Circuit breakers in our saw's electrical box must be reached from outside, through a hinged window in the end wall. Design what holds their mounting rail behind it.

Measure from the wall's inner face and the window's centre. The wall is 2 mm thick, with a cut-out of 148 x 84 mm. The window's cover leaves 19 mm of depth outside the wall. Its four screws have nuts inside, at 78 mm sideways and 47 mm up and down.

The rail is 7.5 mm high and 144 mm long, with two M5 screws 110 mm apart, driven from the window's side. The breakers fill its length and are 80 mm high. Above the rail their shoulders rise 50 mm and must stay behind the wall; their noses rise 70 mm. Wires enter from above and below. There are 92 mm free to either side.

Loads are a hand's push, say 100 N. 120 needed yearly.

The rail's distance from the wall settles this part. The shoulders need 7.5 + 50 = 57.5 mm behind the wall, so I put the rail's seat at 58.5 mm. The noses then stand 17 mm outside it, 2 mm short of the cover.

A bridge of 2 mm DC01, laser-cut and bent to a U, holds the seat there. Its two legs are welded to the wall. At 168 mm overall width they land 8 mm outside the cut-out and leave 10 mm beside the breakers. The strip is 50 mm high, so it passes between the window's nuts and leaves the breakers' upper and lower ends open for the wires.

The rail is screwed on from the window's side, with no nuts to hold behind it. Two M5 clinch nuts, in 6.4 mm holes 110 mm apart, take its screws. The bracket is powder-coated with the box.

The part in CadQuery (millimetres):

```python
"""Breaker bracket. x and z: from the window's centre, z up; y: outward through the wall, whose inner face lies at y = 344."""

import cadquery as cq

SKIN = 2
BOX_END = 346
BRACKET_W = 168
BRACKET_H = 50
BRACKET_Y = BOX_END - 60.5
SHORT_RAIL_HOLES = (110, 0)

CLINCH = {4: (5.4, 7.9), 5: (6.4, 8.7)}  # self-clinching nuts: shank and body

half, back, wall = BRACKET_W / 2, BRACKET_Y - SKIN, BOX_END - SKIN

inside = (
    cq.Workplane("XY", origin=(0, BRACKET_Y, 0))
    .box(2 * (half - SKIN), wall - BRACKET_Y, BRACKET_H, centered=(True, False, True))
    .edges("|Z and <Y")
    .fillet(SKIN)
)
holes = (
    cq.Workplane("XZ", origin=(0, BRACKET_Y, 0))
    .pushPoints([(i * SHORT_RAIL_HOLES[0] / 2, 0) for i in (-1, 1)])
    .circle(CLINCH[5][0] / 2)
    .extrude(SKIN)
)
bracket = (
    cq.Workplane("XY", origin=(0, back, 0))
    .box(BRACKET_W, wall - back, BRACKET_H, centered=(True, False, True))
    .edges("|Z and <Y")
    .fillet(2 * SKIN)
    .cut(inside)
    .cut(holes)
)

result = bracket
```
